In a solder-wire feeder, wire of 0.6 to 1.2 mm arrives loosely from a reel and must be led straight into the nip between a 20 mm drive wheel and an 11 mm roller, which can also push it back; 0.6 mm wire yields at about 10 N, and must not buckle before that. Measured along the wire from the nip, a fixed block from 24 to 34 mm has an M5 thread on the wire's line, open to the outside; the wheel's centre is 10.4 mm to one side of that line and the roller is on the other. Flux residue collects here, so the part should come out by hand or with pliers, and 600 are needed a year.

When the wheel pushes back, the bare wire between nip and guide must not buckle. I bring the tip to 6.5 mm from the nip. There 0.6 mm wire, taken as pinned at both ends with a modulus of 40 GPa, would buckle at about 60 N, far above the 10 N or so at which it yields.

So close in, the wheel is in the way. The tip is turned down to 3.8 mm, which clears the wheel by 0.7 mm; at the thread's full 5 mm it would clear by only 0.2 mm.

The part screws in from outside until a 6 mm collar meets the block, and that shoulder sets the tip's distance. A short relief behind the thread lets the collar seat. The collar is 6 mm long, enough to grip for cleaning.

The 1.5 mm bore passes 1.2 mm wire, and a 60° funnel, 5 mm at the mouth, catches wire coming at an angle. I turn it from thick-walled 304 tube, so the long bore needs no drilling, and flux doesn't corrode it.

The part in build123d (millimetres):

```python
"""Inlet nose. z = 0 is the collar's shoulder, on the block's outer face 34 mm from the nip; z points away from the nip."""

import math
from functools import cache
from build123d import *

GUIDE_OFF = 29
GUIDE_BLOCK = (10, 22, 16)
NOSE_D, NOSE_GAP, NOSE_GRIP, NOSE_RELIEF = 3.8, 6.5, 6, (3.9, 1.5)
NOSE_THREADS, FUNNELS = dict(inlet=9, outlet=5.8), dict(inlet=5, outlet=3.2)
NOZZLE_BORE = 1.5
SOCKET_D = 6


def outline(*corners):
    """A face through corners (x, y) or (x, y, radius)."""
    points, path = [Vector(c[0], c[1]) for c in corners], []
    for k, corner in enumerate(corners):
        p = points[k]
        a, b = (points[k - 1] - p).normalized(), (points[(k + 1) % len(points)] - p).normalized()
        half, r = math.acos(max(-1, a.dot(b))) / 2, sum(corner[2:])
        path.append([p + a * (r / math.tan(half)), p + (a + b).normalized() * (r / math.sin(half) - r), p + b * (r / math.tan(half))] if r else [p])
    edges = []
    for this, following in zip(path, path[1:] + path[:1]):
        if len(this) == 3:
            edges.append(Edge.make_three_point_arc(*this))
        if (following[0] - this[-1]).length > 1e-6:
            edges.append(Edge.make_line(this[-1], following[0]))
    face = Face(Wire(edges))
    return face if face.normal_at().Z > 0 else -face


def turned(*profile, mode=Mode.ADD):
    """Revolves (diameter, z) corners about z."""
    revolve(Plane.XZ * outline(*[(c[0] / 2, *c[1:]) for c in profile]), Axis.Z, mode=mode)


def funnel(d, z):
    """The corners of a 60 degree mouth on a nose's bore."""
    return (d, z), (NOZZLE_BORE, z - (d - NOZZLE_BORE) / 2 / math.tan(math.radians(30)))


def nose_collar():
    """The corners from a nose's M5 thread over its relief to the end of its grip."""
    d, width = NOSE_RELIEF
    return (5, -width), (d, -width), (d, 0), (SOCKET_D, 0), (SOCKET_D, NOSE_GRIP)


@cache
def make_inlet_nose():  # screws through its guide from outside
    tip, thread_end = NOSE_GAP - GUIDE_OFF - GUIDE_BLOCK[0] / 2, -NOSE_THREADS["inlet"]
    with BuildPart() as part:
        turned((NOZZLE_BORE, tip), (NOSE_D, tip), (NOSE_D, thread_end), (5, thread_end + 0.6), *nose_collar(), *funnel(FUNNELS["inlet"], NOSE_GRIP))
    return part.part


result = make_inlet_nose()
```
